The part I need closes the left side and top of a benchtop freeze dryer, 300 a year. Datum: x right from the centre, y back from the front, z up from the bench. Base skirt: face x -320.5, top z 44, M4 threads at y 24, 322, 620 (z 26). Front panel: flanges up to x -320.5 and z 701.5. Back panel: bears at y 638.5, holes at x -308.5 (z 150, 600) and x -250, 0, 250 (z 689). Right panel: top edge z 678.5; a strip at x 320.5 joins it to this part. Four flask valves, neck 28 mm, flange 40 mm, enter at y 72, 174, 276, 378 (z 610). USB socket: 16 x 10 mm at y 44, z 192. A 194 mm fan blows out leftward below z 299. Fingers must not reach the mains parts inside. Splashes get wiped off.

One folded sheet makes both the left side and the top, so side and top meet in a seam only on the right, where the side panel begins. There the top turns down 25 mm, to z = 679, which leaves 0.5 mm above that panel and a face for the joining strip.

It is 1.5 mm mild steel, punched, folded and powder coated; the coating stands wiping. Punching suits the vents, which are 280 equal slots of 25 x 6 mm. The 240 low ones open 240 x 1.42 = 341 cm², more than the fan's 296 cm². Two columns of 20 continue above them. At 6 mm high, the slots keep fingers out.

Flanges 24 mm wide along the rear edges take the back panel's screws in 3.2 mm pilot holes. They stop short of the corner, because the 10 mm bend between side and top can't carry a flange.

The valve holes are 33 mm: 2.5 mm clear of the neck all round, and hidden by the 40 mm flange.

The model, in CadQuery:

```python
"""Cover."""

import cadquery as cq

WIDTH, DEPTH, HEIGHT, SKIRT, SHEET, CORNER = 644, 640, 704, 18.5, 1.5, 10
SIDE = WIDTH / 2
REAR = DEPTH - SHEET
DECK = 44
LIP = 24
RETURN_Z = 679
VENT, VENT_PITCH, VENT_COUNT, VENT_Y, VENT_Z = (25, 6), (32, 12.8), (15, 16), 90, 53
STACK_COLUMNS, STACK_COUNT, STACK_Z = (0, 9), 20, 290
SKIRT_SCREWS = [(y, 26) for y in (24, 322, 620)]
BACK_SCREWS = [(x, z) for x in (-308.5, 308.5) for z in (150, 600)]
BACK_TOP_SCREWS = [(x, 689) for x in (-250, 0, 250)]
USB = (44, 192)
USB_CUT = (16, 10)
PILOT = 3.2
CLEAR4 = 4.5
VALVES = [72 + 102 * i for i in range(4)]
VALVE_Z = 610


def folded(block, bend, inward):
    """A bent strip: the block's two outer walls that meet at the bend."""
    inside = block.translate(inward).edges(bend).fillet(SHEET)
    return block.edges(bend).fillet(2 * SHEET).cut(inside)


VENTS = [(VENT_Y + i * VENT_PITCH[0], VENT_Z + k * VENT_PITCH[1]) for i in range(VENT_COUNT[0]) for k in range(VENT_COUNT[1])]
STACKS = [(VENT_Y + i * VENT_PITCH[0], STACK_Z + k * VENT_PITCH[1]) for i in STACK_COLUMNS for k in range(STACK_COUNT)]

# Top, left side and the short return on the right
length = REAR - 2 * SHEET
base = cq.Workplane("XY", origin=(0, 0, SKIRT))
inside = (
    base.box(WIDTH - 2 * SHEET, length, HEIGHT - SKIRT - SHEET, centered=(True, False, False))
    .edges("|Y and >Z")
    .fillet(CORNER - SHEET)
)
below_return = cq.Workplane("XY", origin=(SIDE - SHEET, 0, SKIRT)).box(
    SHEET, length, RETURN_Z - SKIRT, centered=False
)
cover = (
    base.box(WIDTH, length, HEIGHT - SKIRT, centered=(True, False, False))
    .edges("|Y and >Z")
    .fillet(CORNER)
    .cut(inside)
    .cut(below_return)
)

# Rear lips of the side and of the top
side_block = cq.Workplane("XY", origin=(-SIDE, 0, DECK + 2)).box(
    LIP, REAR, HEIGHT - DECK - LIP - 4, centered=False
)
top_block = cq.Workplane("XY", origin=(LIP + 2 - SIDE, 0, HEIGHT - LIP)).box(
    WIDTH - 2 * LIP - 4, REAR, LIP, centered=False
)
cover = cover.union(folded(side_block, "|Z and <X and >Y", (SHEET, -SHEET, 0)))
cover = cover.union(folded(top_block, "|X and >Y and >Z", (0, -SHEET, -SHEET)))

# Openings in the left side
side = cq.Workplane("YZ", origin=(-SIDE, 0, 0))
cover = (
    cover.cut(side.pushPoints(VENTS + STACKS).slot2D(*VENT).extrude(SHEET))
    .cut(side.pushPoints([USB]).rect(*USB_CUT).extrude(SHEET))
    .cut(side.pushPoints([(y, VALVE_Z) for y in VALVES]).circle(33 / 2).extrude(SHEET))
    .cut(side.pushPoints(SKIRT_SCREWS).circle(CLEAR4 / 2).extrude(SHEET))
)

# Screw holes in the rear lips
back_holes = (
    cq.Workplane("XZ", origin=(0, REAR, 0))
    .pushPoints([(x, z) for x, z in BACK_SCREWS if x < 0] + BACK_TOP_SCREWS)
    .circle(PILOT / 2)
    .extrude(SHEET)
)
result = cover.cut(back_holes)
```
